Behind the outlet rollers of a bench wire stripper, a support must carry the rear ends of two shafts and a stepper motor, indoors, 400 a year. With x outward and z up from the lower shaft, and depth from the bearings' front faces, the bearings of 8 × 22 × 7 mm sit at (0, 0) and (−32, 35.8), their outer rings sliding against 1.2 mm wave washers behind; three 10 mm posts with M5 threads end 2 mm deep at (−2.5, 76.4), (95, 78.4) and (95, −9.6). The motor, 56.4 mm square and 1 kg, reaches forward from a carrier that seats 10 mm deep, slides 3 mm either way along x from (66.6, 30.4) to tension a belt pulling up to 300 N, has M5 screws spaced 20 × 73 mm and must come out backward, while the whole unit enters through a case window with edges at x 107, z −36 and 132.

The motor has to leave backward without disturbing a bearing, so the plate is a fork, open at its outer edge, and the motor's body lies between the arms. The gap is 59 mm high, 1.3 mm clear above and below the motor, and as much remains at its inner end with the carrier slid fully in.

It is milled from 10 mm 6061-T6 and anodised. The thickness takes the 7 mm bearing and the 1.2 mm washer, and leaves a 1.8 mm shoulder behind them. The seats are 22.02 mm, so the outer rings can slide and the shafts aren't squeezed lengthwise.

The posts enter seats 10 mm across and 2 mm deep, cut from the same face as the bearing seats. They, and not the play in the 5.5 mm screw holes, line up the shafts. Four M5 threads in the arms hold the carrier.

The outer edge lies at x 105, so the plate passes the window with 2 mm to spare. The outline's corners have 8 mm radii, except at the fork's mouth.

The model, in build123d:

```python
"""Outlet motor plate. Forked round the motor, which comes out backward with its leads.

The origin lies on the back face, 18.4 above the lower shaft's axis; x points outward, y up and z to the front.
"""

import math
from build123d import *

def belt_path(pitch, wheels):
    """Anticlockwise round pulleys given as (place, teeth): for each its place, pitch radius, first angle, wrap, and the run that leaves it."""
    circles, runs = [(at, teeth * pitch / math.tau) for at, teeth in wheels], []
    for (at, radius), (to, other) in zip(circles, circles[1:] + circles[:1]):
        slant = math.acos((radius - other) / math.dist(at, to))
        runs.append((math.degrees(math.atan2(to[1] - at[1], to[0] - at[0]) - slant), math.dist(at, to) * math.sin(slant)))
    return [(*circle, start, (end - start) % 360, run) for circle, (start, _), (end, run) in zip(circles, runs[-1:] + runs, runs)]


def belt_drive(pitch, length, driven, level, teeth):
    """Pitch, length and pulleys of a taut belt. The motor's pulley is the second; it slides along x at that level."""
    x = length / 2
    for _ in range(30):
        wheels = [driven[0], ((x, level), teeth), *driven[1:]]
        x += (length - sum(radius * math.radians(wrap) + run for _, radius, _, wrap, run in belt_path(pitch, wheels))) / 2
    return pitch, length, wheels


SIDES = (-1, 1)  # lower, upper
SLIP = 0.02  # added to a bore in which an outer ring slides
BEARING_FIT = 0.01
EDGE = 0.5  # chamfer on turned edges and at the mouth of a seat
PLATE_R = 8
CLEAR = {3: 3.4, 4: 4.5, 5: 5.5, 6: 6.6}  # ISO 273
BEARING = {608: (8, 22, 7, 12.5), 624: (4, 13, 5, 6.9), 6001: (12, 28, 8, 17.1), 6002: (15, 32, 9, 20.4),  # ISO 15: bore, outside, width, inner ring
           6301: (12, 37, 12, 20), 6900: (10, 22, 6, 13.8), 6901: (12, 24, 6, 15.8)}
BEARING |= {f"F{number}": BEARING[number] for number in (6001, 6900, 6901)}
BEARING_SHOULDER = 2
WAVE = {608: (21.6, 17.8, 0.3, 1.2), 6001: (27.6, 23, 0.3, 1.4), 6002: (31.6, 26.4, 0.4, 1.6)}  # behind an outer ring that slides: outside, bore, sheet, working height
MODULE = 1
NIP_Z = -0.5
NIP_GAP = 0.8
ROLLER_D = 35
FEED_TEETH = 32
LOWER_AT, UPPER_AT = ((0, NIP_Z + side * (ROLLER_D + NIP_GAP) / 2) for side in SIDES)
LEVER_L = FEED_TEETH * MODULE
PIVOT_AT = (-LEVER_L, UPPER_AT[1])
POST_AT = [(-2.5, 58), (95, 60), (95, -28)]
POST_D = 10
MOTOR_PLATE_Y = (82, 92)
POST_SEAT = 2
MOTOR_PLATE_OUTLINE = [(-48, 4), (-12, -37), (105, -37), (105, 68), (-10, 68), (-20, 37), (-48, 32)]
TAIL_D = 8
FEED_PITCH = 3
FEED_BELT = 306
FEED_MOTOR_Z = 12
TENSION = 6
CARRIER_SCREWS = (20, 73)
MOTOR_WAY = 59  # the motor passes through its plate
MOTOR_PULLEY, ROLLER_PULLEY = (18, 22, 20, 8, 4, 6, 0), (36, 38, 26, TAIL_D, 5, 10, 0)
FEED_DRIVE = belt_drive(FEED_PITCH, FEED_BELT, [(at, ROLLER_PULLEY[0]) for at in (LOWER_AT, PIVOT_AT)], FEED_MOTOR_Z, MOTOR_PULLEY[0])
FEED_MOTOR_AT = FEED_DRIVE[2][1][0]


def facing(x_dir, z_dir):
    def place(x, y, z, spin=0):
        return Location(Plane((x, y, z), x_dir, z_dir)) * Rot(0, 0, spin)
    return place


up = facing((1, 0, 0), (0, 0, 1))


def span(size, middle=0):
    return middle - size / 2, middle + size / 2


def size(ends):
    return abs(ends[1] - ends[0])


def corners(width, height, centre=(0, 0)):
    return [(x, y) for x in span(width, centre[0]) for y in span(height, centre[1])]


CUT = Mode.SUBTRACT
BELOW = (Align.CENTER, Align.CENTER, Align.MAX)


def drill(places, diameter, depth):
    with Locations(*places):
        Cylinder(diameter / 2, depth, align=BELOW, mode=CUT)


def bearing_bore(places, number, depth, play=-BEARING_FIT):
    """For an outer ring, with a lead-in."""
    radius = (BEARING[number][1] + play) / 2
    with Locations(*places):
        Cylinder(radius, depth, align=BELOW, mode=CUT)
        Cone(radius, radius + EDGE, EDGE, align=BELOW, mode=CUT)


def floating_seat(places, number, depth):
    """A bore in which the outer ring slides (G7), with a shoulder for its wave washer."""
    _, outside, width, _ = BEARING[number]
    bearing_bore(places, number, width + WAVE[number][3], SLIP)
    drill(places, outside - 2 * BEARING_SHOULDER, depth)


thickness = size(MOTOR_PLATE_Y)
with BuildPart() as plate:
    with BuildSketch() as outline:
        Polygon(*MOTOR_PLATE_OUTLINE, align=None)
        fillet(outline.vertices(), PLATE_R)
        with Locations((FEED_MOTOR_AT[0] - (MOTOR_WAY + TENSION) / 2, FEED_MOTOR_Z)):
            RectangleRounded(2 * MOTOR_WAY, MOTOR_WAY, PLATE_R, align=(Align.MIN, Align.CENTER), mode=CUT)
    extrude(amount=thickness)
    floating_seat([up(*at, thickness) for at in (LOWER_AT, PIVOT_AT)], 608, thickness)
    for diameter, depth in ((CLEAR[5], thickness), (POST_D, POST_SEAT)):
        drill([up(*at, thickness) for at in POST_AT], diameter, depth)
    drill([up(*at, thickness) for at in corners(*CARRIER_SCREWS, FEED_MOTOR_AT)], 5, thickness)

result = plate.part
```
